Each joint shaft of our motion platform ends in a bearing, and this cap closes it off. Measure from the flat steel face that it sits on.

The bearing's housing is a 42 mm bore, and the top edge of the face is 33 mm from the shaft's axis. A 3 mm clamping slit runs sideways from the bore across the face; rubber bonded into it, flush with the face, fills it out to 32 mm from the axis. The face has four M6 threads, 14 mm deep, on a 50 mm square round the axis. Inside, a 32 mm locknut reaches 6 mm out of the face and the shaft's end 7 mm; both turn. The bearing's inner ring comes to 2 mm below the face, and is 30 mm across there. The outer ring ends 5 mm below it.

No bearing load reaches the cap. It keeps grease in and concrete dust out. Grease arrives through a bore in the shaft under gun pressure, and the old grease leaves past the lip of a seal behind the bearing, which opens outward. It gets knocked by people working round the machine. Yearly need: 480.

With no thrust to carry, the cap is a lid that must be tight, centred and tough. I mill it from S235 in two settings: pilot, cavity and holes from below, the round crown from above.

The pilot is 41.8 mm across and 2 mm deep. It centres in the 42 mm housing and stops 3 mm short of the outer ring. The cavity is 36 mm wide, so the turning locknut has 2 mm all round. It runs 25 mm above the face, which leaves 18 mm of grease space beyond the shaft's end.

The crown is 54 mm across and 30 mm high, with 9 mm walls and a 5 mm roof, so a knock doesn't dent it on to the nut. Its top edge has a 2 mm chamfer.

The flange is 64 mm square and 8 mm thick. It stays 1 mm inside the housing's top edge and has four 6.6 mm holes.

The part in CadQuery (millimetres):

```python
"""Bearing cap."""

import cadquery as cq

CLEAR = {3: 3.2, 4: 4.5, 6: 6.6, 8: 9, 10: 11, 16: 18}
CAP_W, CAP_R, CAP_T, CAP_HOLES, CROWN_D, CROWN_H, CROWN_EDGE = 64, 7, 8, 50, 54, 30, 2
CAP_PILOT_D = 41.8
CAP_PILOT_H = 2
CAP_ROOM_D = 36
CAP_ROOM_H = 25

crown = (
    cq.Workplane("XY")
    .circle(CROWN_D / 2)
    .extrude(CROWN_H)
    .faces(">Z")
    .edges()
    .chamfer(CROWN_EDGE)
)
pilot = (
    cq.Workplane("XY")
    .circle(CAP_PILOT_D / 2)
    .extrude(-CAP_PILOT_H)
    .faces("<Z")
    .edges()
    .chamfer(0.5)
)
room = (
    cq.Workplane("XY", origin=(0, 0, CAP_ROOM_H))
    .circle(CAP_ROOM_D / 2)
    .extrude(-(CAP_ROOM_H + CAP_PILOT_H))
)

cap = (
    cq.Workplane("XY")
    .box(CAP_W, CAP_W, CAP_T, centered=(True, True, False))
    .edges("|Z")
    .fillet(CAP_R)
    .union(crown)
    .union(pilot)
    .cut(room)
    .copyWorkplane(cq.Workplane("XY", origin=(0, 0, CAP_T)))
    .rect(CAP_HOLES, CAP_HOLES, forConstruction=True)
    .vertices()
    .hole(CLEAR[6])
)

result = cap
```
